This fork joins a universal joint to the two carbon tubes of a telescopic shaft. Zero is the joint's centre, z along the shaft.

Joint side: two 6 mm pins lie along x. Each runs in a closed needle bearing, 10 mm outside and 9 mm long, whose open end must sit 11.3 mm from the centre. The joint's middle, washers included, is 20.8 mm wide and needs 0.2 mm of play. The opposite fork swings through, so keep everything between the ears clear up to z = 22.

Shaft side: the tubes are 15 mm outside, centred at y = ±12, and end at z = 24. Rubber rings on them bear on the fork's end face at z = 45.

It transmits 15 N m and, when the shaft catches a fall, a pull of 2.2 kN. It is swung about at several g. 200 a year.

The pins lie across the line of the tubes, so a round body suits both. The yoke is turned from 7075-T6 bar, which is strong for its mass, then bored, milled and anodised.

The ears are 21 mm apart, which gives the 0.2 mm of play. Each bearing is pressed in from outside against a 0.8 mm lip, which sets its open end at 11.3 mm. An ear is 15 mm wide, so 2.5 mm remains each side of the bearing. Half of the 2.2 kN pull gives roughly 20 MPa there.

The body is 44 mm across, which leaves 2.5 mm outside each tube. The tubes are bonded 21 mm deep: 2200 / (2 × π × 15 × 21) = 1.1 MPa in the glue. The sockets end 2 mm short of the fork's floor, so each tube has a firm stop and the yoke stays short.

The part in CadQuery (millimetres):

```python
"""Upper yoke. Its ears stand across its tubes, so that they lie in one plane with the ears of the fork at the shaft's other end."""

import cadquery as cq

LEAD = 0.5
BOND = 0.08
NEEDLE_GRIP = 0.04
EAR_D, EAR_GAP, EAR_W, EAR_R, EAR_ROOT = 42, 21, 15, 6, 22
NEEDLE = (6, 10, 9)
EAR_LIP = 0.8
EAR_PASS = 6.5
EAR_LEAD = 0.8
SHAFT_YOKE = (44, 19, 45)
TUBE_D = 15
TUBE_AT = 12
YOKE_SOCKET_L = 21

NEEDLE_SEAT = (EAR_D - EAR_GAP) / 2 - EAR_LIP


def ears():
    """Two ears toward -z, on the x axis, bored for needle bearings."""
    fork = (
        cq.Workplane("XY", origin=(0, 0, -EAR_W / 2))
        .box(2 * EAR_D, EAR_W, EAR_ROOT + EAR_W / 2, centered=(True, True, False))
        .edges("|X and <Z")
        .fillet(EAR_R)
        .intersect(cq.Workplane("XY").circle(EAR_D / 2).extrude(EAR_ROOT, both=True))
        .cut(cq.Workplane("XY").box(EAR_GAP, EAR_D, 2 * EAR_ROOT))
    )
    # The lead-in cone runs on past the round outside of the ear.
    needle_r = (NEEDLE[1] - NEEDLE_GRIP) / 2
    seat = EAR_D / 2 - NEEDLE_SEAT
    bore = (
        cq.Workplane("XY")
        .polyline([
            (0, 0),
            (0, EAR_PASS / 2),
            (seat, EAR_PASS / 2),
            (seat, needle_r),
            (EAR_D / 2 - EAR_LEAD, needle_r),
            (EAR_D / 2 + EAR_LEAD, needle_r + 2 * EAR_LEAD),
            (EAR_D / 2 + EAR_LEAD, 0),
        ])
        .close()
        .revolve(360, (0, 0, 0), (1, 0, 0))
    )
    return fork.cut(bore).cut(bore.mirror("YZ"))


BUSHES = [(0, TUBE_AT), (0, -TUBE_AT)]

head = (
    cq.Workplane("XY", origin=(0, 0, EAR_ROOT))
    .circle(SHAFT_YOKE[0] / 2)
    .extrude(SHAFT_YOKE[2] - EAR_ROOT)
    .faces(">Z")
    .chamfer(LEAD)
    .faces(">Z")
    .workplane(origin=(0, 0, SHAFT_YOKE[2]))
    .pushPoints(BUSHES)
    .hole(TUBE_D + BOND, YOKE_SOCKET_L)
    .faces(">Z")
    .edges(cq.selectors.RadiusNthSelector(0))
    .chamfer(0.3)
)

result = head.union(ears())
```
